- Hand control of a valve: turned by fingers, it pushes the stem down 4 mm and must stay where it is left.
- Datum: the stem's top when the valve is open; heights from there.
- Stem: 3.95 mm in diameter, chamfered to 3.35 mm at the top, pushes back with about 120 N when shut.
- Nut that carries this part: M26 x 1.5 female from -13.0 to -5.6 mm, then a lip of 24.5 mm bore up to -4.3 mm. The lip's underside is the upper stop. This part goes in from below.
- Fixed parts inside, to be cleared over the whole travel: 18.9 mm in diameter up to -11 mm, 16.8 mm up to -5.5 mm.
- Room above: 20 mm.
- Plant rooms; 50,000 a year.

It has to be a hollow screw: fixed parts stand inside it, yet the push is needed at the centre. It is moulded in PA6-GF30.

A 4 mm band of M26 x 1.5 thread stops under the nut's lip. One turn moves 1.5 mm, a lead of about 1.1 degrees, so friction holds the setting. Above the band the grip is 24.1 mm and tapers to 23.2 mm, which passes the lip. Twelve flutes give the fingers hold.

Inside, the room is 20.3 mm wide at the mouth, and stays at least 0.6 mm clear of the 18.9 mm parts on each side. Walls are about 2 mm between the flutes. A solid post would sink and cool slowly, so four ribs about 1.6 mm thick meet in a cross that reaches down to the stem. They narrow to 5 mm at the foot and clear the parts below. On the stem's chamfered top the cross bears on about 7.4 mm²: 120/7.4 = 16 MPa.

The model, in FreeCAD:

```python
"""Knob. Four ribs meet in a post that pushes the stem.

Built up from its lower face at Z = 0, which lies 9.6 mm below the open stem's top.
Names that end in _Z are heights above the valve's base.
"""

import FreeCAD as App
import Part
from FreeCAD import Vector

CLOSING_HEIGHT = 11.5
KNOB_M = (26, 1.5)
STROKE = 4
NECK_Z = 65.5
STEM_D = 4
STEM_TOP_Z = NECK_Z + CLOSING_HEIGHT + STROKE
KNOB_D, KNOB_TOP_D, KNOB_TOP_Z, KNOB_ROUND = 24.1, 23.2, 94, 2
FLUTES, FLUTE_R, FLUTE_DEPTH, FLUTE_Z, FLUTE_LEAN = 12, 2.4, 0.6, 83, 3.5
KNOB_Z = 71.4
BAND_H = 4
WALL = 2
RIB_T = 1.6


def turn(outline, rounding):
    """A cone between two (diameter, z) pairs, its top edge rounded."""
    (d1, z1), (d2, z2) = outline
    cone = Part.makeCone(d1 / 2, d2 / 2, z2 - z1, Vector(0, 0, z1))
    top = [e for e in cone.Edges if e.CenterOfMass.z > z2 - 0.01]
    return cone.makeFillet(rounding, top)


def rectangle(length, width, z):
    """A rectangular wire centred on Z, at height z."""
    x, y = length / 2, width / 2
    return Part.makePolygon([Vector(-x, -y, z), Vector(x, -y, z), Vector(x, y, z), Vector(-x, y, z), Vector(-x, -y, z)])


KNOB_H = KNOB_TOP_Z - KNOB_Z
KNOB_ROOM = [(KNOB_D - 2 * WALL + 0.2, 0), (KNOB_TOP_D - 2 * WALL, KNOB_H - WALL)]

post = STEM_TOP_Z - KNOB_Z
knob = Part.makeCylinder(KNOB_M[0] / 2, BAND_H)
knob = knob.fuse(turn([(KNOB_D, BAND_H), (KNOB_TOP_D, KNOB_H)], KNOB_ROUND))

flute = Part.makeCylinder(FLUTE_R, KNOB_H)
lean = App.Placement(
    Vector(KNOB_D / 2 - 0.2 - FLUTE_DEPTH + FLUTE_R, 0, FLUTE_Z - KNOB_Z),
    App.Rotation(Vector(0, 1, 0), -FLUTE_LEAN),
)
for i in range(FLUTES):
    turned = App.Placement(Vector(0, 0, 0), App.Rotation(Vector(0, 0, 1), (i + 0.5) * 360 / FLUTES))
    knob = knob.cut(flute.transformed((turned * lean).toMatrix()))

knob = knob.cut(turn(KNOB_ROOM, WALL / 2))

rib = Part.makeLoft([
    rectangle(STEM_D + 1, RIB_T - 0.1, post),
    rectangle(KNOB_TOP_D - 4 * WALL, RIB_T + 0.1, KNOB_H - WALL),
], True, True)
for angle in (0, 90):
    knob = knob.fuse(rib.rotated(Vector(0, 0, 0), Vector(0, 0, 1), angle))

result = knob.removeSplitter()
Part.show(result)
```
